Two upright parts, front and rear, join a tote cradle to the tops of two scissors. 2,000 a year.

Datum: the cradle's middle, at the height of the scissor's top pivots; distances run across the cradle.
- Hinge: a 14 mm spigot at +146.4.
- Roller: 26 mm diameter; it travels from -146.4 to +5.6, and up to 12 further in an overrun. It carries the cradle and must also hold it down.
- Channel: a sheet 218 wide over its rounded edges, underside at 56.6 up, with M4 screws from above at ±30 and ±90.
- Side bars: 25 wide, centred at ±176.5, underside at 39.6, each with two M4 screws 12 apart.
- Fixed rack tines pass through at ±136.5. They are 30 wide, and their undersides come down to 32.6.
- A side bar may press down with 190 N.

Roller, hinge and three seats at two heights lie in one plane, so I cut the cheek from 8 mm S355 plate. The M4 threads go straight into its top edges.

Above, it is a comb: a wide tooth for the channel, narrowed to clear the sheet's bends, and one for each side bar. The gaps go down to 24.6, 8 mm below the tines. Below, a closed slot 26.2 wide holds the roller from above and beneath, with 0.2 of play, and is long enough for the overrun.

The narrow place is the strip between gap and slot, 11.5 high. With the lift raised, the roller is far away and the side bar hangs out. If that strip alone carried 190 N over 73.5 mm, it would see 14 Nm, or about 80 MPa.

The laser leaves 0.8 mm in the slot. Track and hinge eye are then milled in one set-up, which keeps them in line.

CAD program (build123d, mm):

```python
"""Cheek, drawn lying flat: x runs across from the cradle's middle, y up from the top pivots, and z through the plate."""

from math import cos, radians, sin, tan
from build123d import *

X, Y, Z = Vector(1, 0, 0), Vector(0, 1, 0), Vector(0, 0, 1)
BOTH = (-1, 1)  # the two sides of a middle
PITCH = {3: 0.5, 4: 0.7, 5: 0.8, 6: 1.0, 8: 1.25, 12: 1.75}
LEAD_IN = 0.5
PIVOT_LEAD_IN = 0.3  # it leaves the pivots a wide shoulder


def polar(r, degrees):
    return r * cos(radians(degrees)), r * sin(radians(degrees))


ARM_L = 300
ARM_T = 8
ARM_ANGLE, ARM_LOWEST, ARM_HIGHEST = 16, 12.5, 62
PIVOT_Z = 195
SPAN, RISE = polar(ARM_L, ARM_ANGLE)
FIXED_Y = polar(ARM_L, ARM_LOWEST)[0] / 2
SLIDER_TOP_Y = FIXED_Y - polar(ARM_L, ARM_HIGHEST)[0]
TOP_Z = PIVOT_Z + 2 * RISE
SPIGOT_D = 14
ROLLER_D = 26
TRACK_W, CHEEK_R, CHEEK_LUG_R, CHEEK_SCREW_YS = ROLLER_D + 0.2, 18.5, 16, (-90, -30, 30, 90)
OVERRUN = 12
CRADLE_Z = 420
CRADLE_T = 3
CRADLE_FLANGE = 20
CRADLE_Z0, BEARER_Z = CRADLE_Z - CRADLE_T, CRADLE_Z - CRADLE_FLANGE
TOTE_BASE = (570, 370)
TOTE_PLAY = 4
SEAT_Y = TOTE_BASE[1] / 2 + TOTE_PLAY
BEARER_W, BEARER_SCREW_Y, SLOT_W, SLOT_DEPTH = 25, 6, 55, 35  # for tines 30 wide and 20 deep, 273 apart
BEARER_Y, CRADLE_HALF = SEAT_Y - BEARER_W / 2, SEAT_Y - BEARER_W - SLOT_W


def facing(at, z, x=None):
    """The place of a piece whose own z points along z."""
    z = Vector(z)
    return Location(Plane(origin=at, z_dir=z, x_dir=x or (X if abs(z.X) < 1e-6 else Z.cross(z))))


def hole(at, along, d, depth, through=True, **more):
    return dict(at=Vector(at), along=Vector(along), d=d, depth=depth, through=through, **more)


def tapped(at, along, size, depth, through=False):
    """A blind hole is drilled four pitches deeper than its thread."""
    return hole(at, along, round(size - PITCH[size] + 0.01, 1), depth if through else depth + 4 * PITCH[size], through, tap=size, thread=depth)


def reamed(at, along, d, depth, through=True, lead=LEAD_IN):
    return hole(at, along, d, depth, through, ream=True, sink=d + 2 * lead)


def far_lead_ins(holes, lead=None):
    """The lead-ins at the other end of reamed through holes; without a size they are like the near ones."""
    return [hole(h["at"] + h["along"] * h["depth"], -h["along"], h["d"] - 1, 1, sink=h["d"] + 2 * lead if lead else h["sink"]) for h in holes if h.get("ream")]


def turned(points):
    """The solid that (radius, z) points sweep about z."""
    with BuildPart() as part:
        with BuildSketch(Plane.XZ):
            Polygon(*points, align=None)
        revolve(axis=Axis.Z)
    return part.part


def drill(holes):
    """Cuts the holes into the part that is being built."""
    cutters = []
    for h in holes:
        r = h["d"] / 2
        mouth = h.get("tap", h["d"]) / 2
        side = [(h["sink"] / 2, 0), (mouth, h["sink"] / 2 - mouth)] if "sink" in h else [(mouth, 0)]
        if "counterbore" in h:
            d, depth = h["counterbore"]
            side = [(d / 2, 0), (d / 2, depth), (r, depth)]
        if h["through"]:
            side += [(mouth, h["depth"]), (0, h["depth"])]
        else:
            side += [(mouth, h["thread"]), (r, h["thread"])] if "tap" in h else []
            side += [(r, h["depth"]), (0, h["depth"] + r / tan(radians(59)))]
        cutters.append(facing(h["at"], h["along"]) * turned([(0, 0), *side]))
    add(cutters, mode=Mode.SUBTRACT)


CHEEK_TOP, BEARER_SEAT, SLOT_FLOOR = CRADLE_Z0 - TOP_Z, BEARER_Z - TOP_Z, CRADLE_Z - SLOT_DEPTH - TOP_Z
CRADLE_BEND = 2 * CRADLE_T  # outside radius
TRACK = (-FIXED_Y - 1, SLIDER_TOP_Y + OVERRUN)
CHEEK_PIN_HOLE = reamed((FIXED_Y, 0, ARM_T), -Z, SPIGOT_D, ARM_T, lead=PIVOT_LEAD_IN)
CHEEK_THREADS = [tapped((y, CHEEK_TOP, ARM_T / 2), -Y, 4, 8.5) for y in CHEEK_SCREW_YS]
CHEEK_THREADS += [tapped((s * BEARER_Y + k * BEARER_SCREW_Y, BEARER_SEAT, ARM_T / 2), -Y, 4, 11.5) for s in BOTH for k in BOTH]


def cheek_outline(stock=0):
    """Below, the track for a roller and the lug of the hinge; above, a tooth for the channel and one for each bearer."""
    first, last, lug = -FIXED_Y - CHEEK_R, TRACK[1] + CHEEK_R, CHEEK_LUG_R
    middle, side = CRADLE_HALF - CRADLE_BEND, SEAT_Y - BEARER_W
    comb = [(middle, CHEEK_TOP), (middle, SLOT_FLOOR), (side, SLOT_FLOOR), (side, BEARER_SEAT), (SEAT_Y, BEARER_SEAT), (SEAT_Y, SLOT_FLOOR)]
    below = [(first, -CHEEK_R), (last, -CHEEK_R), (last + 20, 5), (FIXED_Y - lug, 5), (FIXED_Y - lug, -lug), (FIXED_Y + lug, -lug)]
    with BuildSketch() as outline:
        Polygon(*[(-y, z) for y, z in comb], *below, *comb[::-1], align=None)
        fillet([v for v in outline.vertices() if v.Y < 0], 15)
        fillet([v for v in outline.vertices() if min(abs(v.Y - 5), abs(v.Y - SLOT_FLOOR)) < 0.01], 5)
        with Locations((sum(TRACK) / 2, 0)):
            SlotCenterToCenter(TRACK[1] - TRACK[0], TRACK_W - 2 * stock, mode=Mode.SUBTRACT)
    return outline.sketch


with BuildPart() as cheek:
    extrude(cheek_outline(), ARM_T)
    drill([CHEEK_PIN_HOLE] + far_lead_ins([CHEEK_PIN_HOLE]) + CHEEK_THREADS)

result = cheek.part
```
